- Needed: 100,000 a year, for the pump of a hand sprayer with a life of 10,000 squeezes.
- Datum: centre of the piston's outer end, at rest; distances run inward.
- Cylinder: polypropylene, bore 11 mm, mouth at 11.7 mm, flat floor at 28.2 mm. The piston stops on this floor after 8 mm.
- Trigger: a crowned rib of 3 mm radius presses on the outer end, within 1 mm of the axis. Below the rib the trigger has an open channel 4.8 mm wide.
- Return spring: 5.6 mm outside, standing on the cylinder's floor. It must be 26.2 mm long at rest and 18.2 mm at full stroke.
- Seal: a soft ring 5 mm long with a lip at each end and a 1.4 mm wide hub of 7.7 mm bore. It needs to stay within about 0.1 mm of centre.
- Greatest push: 62 N.

Everything here follows from one line of lengths. The piston is 20.2 mm long from its nose, so it meets the floor after 28.2 − 20.2 = 8 mm. The spring sits in a 6.2 mm bore that stops 2 mm short of the nose, which gives its two working lengths.

I choose HDPE because it slides well on polypropylene. The mould's halves form the seal's groove, and a slide the spring's bore. The parting line crosses the groove, but only under the hub, which doesn't move.

Two hard lands of 10.85 mm, one on each side of the seal, leave 0.075 mm to the bore and keep the lips centred. At the seal's groove 19.5 mm² of section remain, so even the whole 62 N would give only 3.2 MPa.

The nose is flat where the rib rolls on it. Below the rib a tongue, 4.3 mm wide and 3.5 mm long, runs in the trigger's channel.

The model, in FreeCAD:

```python
"""Piston."""

import FreeCAD as App
import Part
from FreeCAD import Vector
from math import radians, tan

CORE_DRAFT = 0.6
PLAY = 0.2
BORE_END = -7.8
STROKE = 8
PISTON_AT, PISTON_D, TONGUE_L = -36, 8.5, 3.5
TONGUE_W, TONGUE_TOP, SPRING_BORE, SPRING_SEAT = 4.3, -1.6, 6.2, 2
GUIDE_D, GUIDE_AT, SLEEVE_D, GROOVE_D = 10.85, 11.9, 9.2, 7.9  # a hard land on each side keeps the seal centred
SEAL_AT = 13.9
SEAL_L = 5
LIP_L = 1.8
PISTON_L = BORE_END - STROKE - PISTON_AT


def lean(length):
    """What a drafted core loses in radius over a length."""
    return length * tan(radians(CORE_DRAFT))


def turned(*outline):
    """A solid of revolution from (radius, z) corners."""
    corners = [Vector(radius, 0, z) for radius, z in outline]
    profile = Part.Face(Part.makePolygon(corners + corners[:1]))
    return profile.revolve(Vector(0, 0, 0), Vector(0, 0, 1), 360)


r, guide, sleeve, groove, bore = (d / 2 for d in (PISTON_D, GUIDE_D, SLEEVE_D, GROOVE_D, SPRING_BORE))
front, rear, gap = SEAL_AT + LIP_L, SEAL_AT + SEAL_L - LIP_L, LIP_L + PLAY / 2
piston = turned((0, -TONGUE_L), (r, -TONGUE_L), (r, GUIDE_AT), (guide - 0.2, GUIDE_AT), (guide, GUIDE_AT + 0.2), (guide, front - gap - 0.03),
                (sleeve, front - gap), (sleeve, front), (groove, front), (groove, rear), (sleeve, rear), (sleeve, rear + gap),
                (guide, rear + gap + 0.03), (guide, PISTON_L - 0.2), (guide - 0.3, PISTON_L - 0.04), (bore, PISTON_L),
                (bore - lean(PISTON_L - SPRING_SEAT), SPRING_SEAT), (0, SPRING_SEAT))

# A tongue under the push rib runs in the trigger's channel
tongue = Part.makeBox(TONGUE_W, PISTON_D / 2, TONGUE_L, Vector(-TONGUE_W / 2, TONGUE_TOP - PISTON_D / 2, -TONGUE_L))
around_tongue = Part.makeCylinder(PISTON_D, TONGUE_L, Vector(0, 0, -TONGUE_L)).cut(tongue)

result = piston.cut(around_tongue).removeSplitter()
Part.show(result)
```
